Across the rear of a robot's top shelf, 500 mm wide, runs a housing for its controls. Measure forward from the shelf's rear edge and up from its top; the housing may reach 200 mm forward. A figure's waist enters from behind, 210 mm wide at the housing and 39 mm forward. Its hands, 56 mm wide and 59 mm high, lie 203 mm to each side and reach 70 mm forward. Inside are three 22 mm push buttons, 37 mm deep, pressed from above, and a loudspeaker 40 mm high with a 45 mm magnet, 110 mm forward and 45 mm right. Each end carries a screen plate, screwed at 20 and 150 mm forward, 11 mm high, and at 20, 85 and 150 mm forward, 61 mm high, with a cable at 112 mm forward, 30 mm up. Spills happen. 120 a year.

The housing is a thin hood over parts that sit on the shelf, so it is rotomoulded in PA6 with a 3 mm wall, and its closed underside is cut off. That lets it lift off over everything.

It is 156 mm deep and 72 mm high. Buttons and loudspeaker would meet if stacked, so the buttons sit at 0 and 90 mm to each side and the magnet, seen from above, lies between two of them with 11 mm to spare on both sides.

The back has a 228 mm wide notch, 60 mm forward, so the waist stands clear. Its sides lean by 3 degrees, because nylon shrinks onto that part of the mould.

Two arches, open at the bottom, go over the hands with 3 mm all round. Each end has five screw holes of 4.3 mm and a 22 mm hole for the screen's cable.

Stood dry on the shelf, the housing lets spilt liquid run in under its lower edge, toward the loudspeaker. So once it is fitted and the screen plates are on, a bead of neutral-curing silicone closes the front edge and both front corners, as far as the plates. A second bead, laid from above, follows the notch, because liquid from the housing's top runs down there, only 50 mm behind the loudspeaker's middle. Both are cut to lift the housing off. The arches at the back stay open, and so does the edge beside them.

The model, in CadQuery:

```python
"""Console, drawn where it stands on the robot: -x is forward, +y is right, x = 0 is the shelf's rear edge, and the shelf's top lies at z = 935."""

import math
import cadquery as cq

SIDES = (-1, 1)
PANEL_HOLE = 22.3  # IEC 60947-5-1 hole for 22 mm buttons and sockets
WIDTH = 500
EDGE_R = 6
CORE_DRAFT = 3
SHELF_Z = (360, 650, 935)
CONSOLE_X, CONSOLE_L, CONSOLE_H, CONSOLE_R, CONSOLE_FLASH = -84, 156, 72, 8, 12
NOTCH_X, NOTCH_W, NOTCH_R = -60, 228, 20
BUTTONS = [(-108, y) for y in (-90, 0, 90)]
POD_X = -85
POD_Z = 946
POD_SCREWS = [(i * 65, k * 50) for k in (-1, 0, 1) for i in (-1, 0, 1) if i or k]
POD_HOLE = 4.3
CONSOLE_SCREWS = POD_SCREWS[3:]
SCREEN_LEAD, SCREEN_LEAD_D = (-112, 965), 22
WALL = 3
FLANK_Y = 170.1  # half the torso's width at the shoulders, without the arms; the hands' middles lie 33 further out
ARM_Y = FLANK_Y + 33
ELBOW_Z = 965
FOREARM_W = 56
FOREARM_H = 58
FOREARM_R = 22
HAND_PLAY = 3


def console_plan(inset=0, rise=0):
    """The console's outline so far above the shelf."""
    notch = inset + rise * math.tan(math.radians(CORE_DRAFT))
    front = CONSOLE_X - CONSOLE_L / 2 + inset
    rear = CONSOLE_X + CONSOLE_L / 2 - inset
    side = WIDTH / 2 - inset
    notch_x, notch_y = NOTCH_X - notch, NOTCH_W / 2 + notch  # room for the figure's waist
    return (
        cq.Sketch()
        .polygon([
            (front, -side), (rear, -side), (rear, -notch_y), (notch_x, -notch_y),
            (notch_x, notch_y), (rear, notch_y), (rear, side), (front, side), (front, -side),
        ])
        .vertices("<<X[1]").fillet(NOTCH_R + notch)
        .reset()
        .vertices("<X or >X").fillet(CONSOLE_R - inset)
        .reset()
    )


def console_form(wall=0):
    outlines = [
        console_plan(wall, rise).moved(cq.Location((0, 0, SHELF_Z[2] + rise)))
        for rise in (wall - CONSOLE_FLASH, CONSOLE_H - wall)
    ]
    return (
        cq.Workplane("XY")
        .placeSketch(*outlines)
        .loft(ruled=True)
        .faces(">Z").edges()
        .fillet(EDGE_R - wall)
    )


def hand_notches():
    """Seen from behind: the arches that the hands pass through."""
    top = ELBOW_Z + FOREARM_H / 2 + HAND_PLAY
    return (
        cq.Workplane("YZ")
        .pushPoints([(side * ARM_Y, top - 50) for side in SIDES])
        .rect(FOREARM_W + 2 * HAND_PLAY, 100)
        .extrude(-20)
        .edges("|X")
        .fillet(FOREARM_R + HAND_PLAY)
    )


below_shelf = (
    cq.Workplane("XY", origin=(CONSOLE_X, 0, SHELF_Z[2]))
    .rect(2 * CONSOLE_L, 2 * WIDTH)
    .extrude(-2 * CONSOLE_FLASH)
)
button_holes = (
    cq.Workplane("XY", origin=(0, 0, SHELF_Z[2]))
    .pushPoints(BUTTONS)
    .circle(PANEL_HOLE / 2)
    .extrude(2 * CONSOLE_H)
)
lead_holes = (
    cq.Workplane("XZ")
    .pushPoints([SCREEN_LEAD])
    .circle(SCREEN_LEAD_D / 2)
    .extrude(WIDTH, both=True)
)

console = (
    console_form()
    .cut(console_form(WALL))
    .cut(below_shelf)  # silicone seals this edge to the shelf, in front and round the notch
    .cut(hand_notches())
    .cut(button_holes)
    .cut(lead_holes)
)
for side in SIDES:
    console = console.cut(
        cq.Workplane("XZ", origin=(0, side * WIDTH / 2, 0))
        .pushPoints([(POD_X + x, POD_Z + z) for x, z in CONSOLE_SCREWS])
        .circle(POD_HOLE / 2)
        .extrude(2 * WALL, both=True)
    )

result = console
```
